Warm air has to reach the whole underside of a parked microplate evenly. Design the box that spreads it.

Everything is measured from the fan's centre on the top of the deck, x right, y back. The fan blows up through a 56 mm hole into a finned heater, 56 x 60 mm, whose top is at height 15; its fixing tabs reach y ±41. I estimate 3 l/s, still to be tested. A thermal cut-out of 20 x 8 x 4 mm must hang in the heated air. Its leads and the heater's go down through a 12 mm hole in the deck at x 42, y 0, which the box must cover; the hole's grommet is 16 mm wide and stands 2 mm high.

Above, the drawer's underside is at height 26. Its opening under the plate runs from x -63 to 55 and y ±38.5.

The read head passes at x -54, the chamber wall stands at x 53, and a 7 mm air probe stands at x -25, y 63. The deck offers M3 threads at -36/-51 and 36/51.

Air in the box may reach 60 °C. Stray light matters, as measuring happens close by. We build 1,000 instruments a year, with one box each.

A shallow lid over the heater is enough, because the deck forms its floor. I cut it from one blank of 1 mm 5052 aluminium and fold down four sides. It stands 60 °C, and black anodising keeps reflections down.

The box is 104 x 90 x 20 mm. That leaves 1 mm to the chamber wall and 2 mm to the read head. Its roof's inner face is at 19 mm, so the air has 4 mm above the fins to spread sideways, and 6 mm remains below the drawer. The cut-out is bonded under the roof, beyond the end of the fins.

The roof has 35 holes of 6 mm at 15 mm pitch. They cover 96 x 66 mm and all open into the drawer's opening. Their area is 35 x 28.3 = 990 mm². The four folded corners stay open by 2.8 mm, and with the 0.3 mm gaps under the left and right sides they add 4 x 2.8 x 19 + 2 x 84 x 0.3 = 260 mm². So 3 l/s leaves at about 2.4 m/s, and a fifth of it escapes sideways instead of rising to the plate.

Front and rear sides end in 12 mm flanges, with one screw each at opposite corners. The other two sides stop 0.3 mm above the deck, so that the flanges seat flat.

The part in CadQuery (millimetres):

```python
"""Air box."""

import cadquery as cq

air_box_size = (104, 90, 20)
air_box_screws = [(-36, -51, 1), (36, 51, 1)]

x, y, h = air_box_size[0] / 2, air_box_size[1] / 2, air_box_size[2] - 1

# Top, long walls and screw flanges, folded from one strip
hat = (
    cq.Workplane("YZ")
    .polyline([
        (-y - 12, 0), (1 - y, 0), (1 - y, h), (y - 1, h), (y - 1, 0), (y + 12, 0),
        (y + 12, 1), (y, 1), (y, h + 1), (-y, h + 1), (-y, 1), (-y - 12, 1),
    ])
    .close()
    .extrude(x - 3, both=True)
)
# Inside of the bends
hat = (
    hat.edges("|X")
    .filter(lambda e: abs(e.Center().y) < y + 1 and 0.5 < e.Center().z < h + 0.5)
    .fillet(1)
)
# Outside of the bends
hat = (
    hat.edges("|X")
    .filter(lambda e: abs(e.Center().y) < y + 1 and not 0.5 < e.Center().z < h + 0.5)
    .fillet(2)
)

# Top and end walls
channel = (
    cq.Workplane("XZ")
    .polyline([
        (1 - x, 0.3), (1 - x, h), (x - 1, h), (x - 1, 0.3),
        (x, 0.3), (x, h + 1), (-x, h + 1), (-x, 0.3),
    ])
    .close()
    .extrude(y - 3, both=True)
)
channel = channel.edges("|Y").filter(lambda e: abs(e.Center().z - h) < 0.1).fillet(1)
channel = channel.edges("|Y and >Z").fillet(2)

result = (
    hat.union(channel)
    .copyWorkplane(cq.Workplane("XY", origin=(0, 0, h + 1)))
    .rarray(15, 15, 7, 5)
    .hole(6, 1)
    .copyWorkplane(cq.Workplane("XY"))
    .pushPoints(air_box_screws)
    .hole(3.6, 1)
)
```
